Forty-eight of these shafts a year each join a drive shaft to one wheel of a camera dolly. Measured outward from the kingpin along z, the drive shaft's yoke has a 12 mm bore from z 14 to its end at z 26, with a 4 mm cross pin at z 21. Two 6003 bearings (17 bore) lie at z 31 to 41 and 51 to 61, with 10 mm spacers between and after them. The wheel hub, also 17 in the bore, fills z 71 to 93 and is driven by a 5 × 16 key centred at z 82; a 2.5 mm washer and an M12 lock nut hold it. The shaft carries 15 N m at the peak, 750 N upward at z 94 and 150 N sideways at a radius of 135, wet and dirty.

Bending is worst at the outer bearing: 750 × 38 + 150 × 135 = 48.8 N m. On a 17 mm shaft that is about 100 MPa, reversed at every turn, so I use 42CrMo4. The shaft is turned from bar, and then the keyway is milled and the pin hole drilled.

A collar 22 across, from z 28 to 31, is the only shoulder. Bearings, spacers and hub are all clamped against it by the one nut. The 17 mm diameter ends at z 92, 1 mm inside the hub's face, so the nut clamps the hub and not the shaft.

A 9.4 mm undercut lets the M12 thread run out. It lies at the outer end of the hub's seat, so little of the wheel's bending passes through it. The inner end is 11.98 across, to slide into the yoke. Its 4 mm pin sees about 100 MPa in double shear at 15 N m.

CAD program (build123d, mm):

```python
"""Stub axle."""

from functools import cache
from build123d import *

X, Y, Z = Vector(1, 0, 0), Vector(0, 1, 0), Vector(0, 0, 1)
CUT = Mode.SUBTRACT
HUB_BEARING = (17, 35, 10)
HUB_KEY = (5, 16)
HUB_KEY_AT = 82
STUB_SECTION = [(0, 14.5), (5.49, 14.5), (5.99, 15), (5.99, 28), (11, 28), (11, 31), (8.5, 31), (8.5, 91.5), (8, 92), (4.7, 92), (4.7, 95), (6, 95), (6, 110.5), (4.7, 112), (0, 112)]
YOKE_D = 25
YOKE_PIN_AT = 21


def at(point, z=Z, x=None):
    """A place with its z axis along z."""
    z = Vector(z).normalized()
    x = Vector(x) if x is not None else Y if abs(z.X) > 0.99 else X
    return Location(Plane(point, x - z * x.dot(z), z))


def outline(points, plane=Plane.XY, radius=0):
    """A sketch through corners (x, y) or (x, y, corner radius)."""
    if sum(a[0] * b[1] - a[1] * b[0] for a, b in zip(points, [*points[1:], points[0]])) < 0:
        points = points[::-1]
    with BuildSketch() as sketch:
        Polygon(*(p[:2] for p in points), align=None)
        for p in points:
            if r := p[2] if len(p) > 2 else radius:
                fillet(sketch.vertices().sort_by_distance((*p[:2], 0))[0], r)
    return plane * sketch.sketch


def section(points):
    """Half a section (radius, z), to be revolved about z."""
    return outline(points, Plane.XZ)


def holes(diameter, depth, *places, mouth=0):
    """Feature: a hole under each place, with a 90 degree countersink of diameter mouth."""
    with Locations(*places):
        Cylinder(diameter / 2, depth, align=(Align.CENTER, Align.CENTER, Align.MAX), mode=CUT)
        if mouth:
            Cone(diameter / 2, mouth / 2, (mouth - diameter) / 2, align=(Align.CENTER, Align.CENTER, Align.MAX), mode=CUT)


@cache
def make_key(width, length):
    """DIN 6885 A, lying along x on z = 0."""
    with BuildPart() as key:
        with BuildSketch():
            SlotOverall(length, width)
        extrude(amount=width)
    return key.part


def key_seat(radius, z, size):
    """The place of a key on the +x side of a shaft along z."""
    return at((radius - 0.6 * size[0], 0, z), X, Z)


@cache
def make_stub_axle():
    with BuildPart() as axle:
        revolve(section(STUB_SECTION), Axis.Z)
        add(key_seat(HUB_BEARING[0] / 2, HUB_KEY_AT, HUB_KEY) * make_key(*HUB_KEY), mode=CUT)
        holes(4, YOKE_D, at((0, YOKE_D / 2, YOKE_PIN_AT), Y))
    return axle.part


result = make_stub_axle()
```
